- Heats the date type of a print wheel while it waits between bags, and warms the wheel.
- Datum: wheel axis, seam centre z = 0. The type waits at -y; bags pass at y = +33, reaching z = 30.
- Wheel: 62 mm diameter, top at z = 9, hub 20 mm. Type face at radius 33.3, 30 mm wide, z from -5 to 5. It turns once for each bag, and its holder is pulled out downward.
- Hung from two M5 screws through heat-insulating spacers at x = ±11, y = -39, with the spacers' ends at z = 13. A bearing housing begins at z = 15.
- An ink holder stands to the left, from x = -21.
- Heater: 6 x 30 mm cartridge, 40 W, leads to the right, held by an M3 set screw from below. Thermostat: M4 stud, 5 mm long, opens at 210 °C.
- 600 a year.

Heat has to cross an air gap to a wheel that must turn freely, so the shroud needs area and closeness. A roof 3.6 mm thick covers the wheel at 0.4 mm. Its 2,500 mm² pass about 0.23 W/K through that air, which is near 180 °C at work. In front, a thicker block curves round the type at radius 34, 0.7 mm off its face. Below it is open, so the type can be drawn out.

Aluminium 6061 spreads the heat from one heater and mills easily. The part is cut from a block, first from above, then from below on its flat top.

The roof is cut flat at y = 28, which leaves the bag 5 mm; the full circle would leave 2. A 24 mm hole clears the hub. The front block ends at x = -17, 4 mm from the ink holder, and runs to x = 24 on the right, where heater and thermostat go in. The heater's bore keeps 2 mm of wall toward the type.

CAD program (OpenSCAD, mm):

```openscad
// Type shroud. The heated block round the parked type, with a roof close over the print wheel, whose axis is z; the seal line is z = 0.

$fn = 192;
eps = 0.01;

SIDES = [-1, 1];
PITCH = [[2.5, 0.45], [3, 0.5], [4, 0.7], [5, 0.8], [6, 1], [8, 1.25]];  // ISO 261 coarse threads
WHEEL_H = 18;
SHROUD_X = [-17, 24];
SHROUD_Y = [-44, -31];
SHROUD_LOW = -8;
SHROUD_TOP = 13;
SHROUD_GAP = 0.4;
SHROUD_HUG = 34;
// the shroud's roof over the wheel
ROOF_D = 62;
ROOF_BORE = 24;
ROOF_FLAT = 28;
ROOF_R = 9;
CORNER_R = 2;
SHROUD_ROW = -39;
SHROUD_SCREWS = 22;
SHROUD_TAP = 8.8;
SHROUD_HEATER_Z = -3;
SHROUD_STAT_Z = 7;
CUTOUT_TAP = 7;
INK_HEATER_SCREW = 12;
INK_HEATER_D = 6;
INK_HEATER_L = 30;
INK_HEATER_OUT = 3;
INK_HEATER_BORE = INK_HEATER_L - INK_HEATER_OUT + 1;
UP = [0, 0, 0];
DOWN = [180, 0, 0];
RIGHT = [0, 90, 0];

left = SHROUD_X[0];
right = SHROUD_X[1];
front = SHROUD_Y[0];
rear = SHROUD_Y[1];
ceiling = WHEEL_H / 2 + SHROUD_GAP;

// Holes into a face that looks that way.
module drill(way, places, d, depth) {
    for (p = places)
        translate(p) rotate(way) translate([0, 0, -depth])
            cylinder(d = d, h = depth + eps);
}

// Blind threads, with the core hole three pitches deeper.
module tap(way, places, m, depth) {
    pitch = lookup(m, PITCH);
    drill(way, places, m, depth);
    drill(way, places, m - pitch, depth + 3 * pitch);
}

module plan() {
    difference() {
        // fillets where the block's sides meet the round roof
        offset(r = -ROOF_R) offset(delta = ROOF_R) union() {
            circle(d = ROOF_D);
            offset(r = CORNER_R) offset(delta = -CORNER_R)
                translate([left, front]) square([right - left, -front]);
        }
        circle(d = ROOF_BORE);
        // clears the bag's top
        translate([-ROOF_D / 2, ROOF_FLAT]) square(ROOF_D);
    }
}

module shroud() {
    difference() {
        translate([0, 0, SHROUD_LOW])
            linear_extrude(height = SHROUD_TOP - SHROUD_LOW) plan();

        // room for the wheel under the roof
        translate([-ROOF_D, rear, ceiling - WHEEL_H])
            cube([2 * ROOF_D, ROOF_D, WHEEL_H]);
        translate([0, 0, ceiling - WHEEL_H])
            cylinder(r = SHROUD_HUG, h = WHEEL_H);

        tap(UP, [for (s = SIDES) [s * SHROUD_SCREWS / 2, SHROUD_ROW, SHROUD_TOP]], 5, SHROUD_TAP);
        drill(RIGHT, [[right, SHROUD_ROW, SHROUD_HEATER_Z]], INK_HEATER_D, INK_HEATER_BORE);  // H7
        drill(DOWN, [[right - INK_HEATER_SCREW, SHROUD_ROW, SHROUD_LOW]], 3, SHROUD_HEATER_Z - SHROUD_LOW);  // M3 thread for the heater's set screw
        tap(RIGHT, [[right, SHROUD_ROW, SHROUD_STAT_Z]], 4, CUTOUT_TAP);
    }
}

shroud();
```
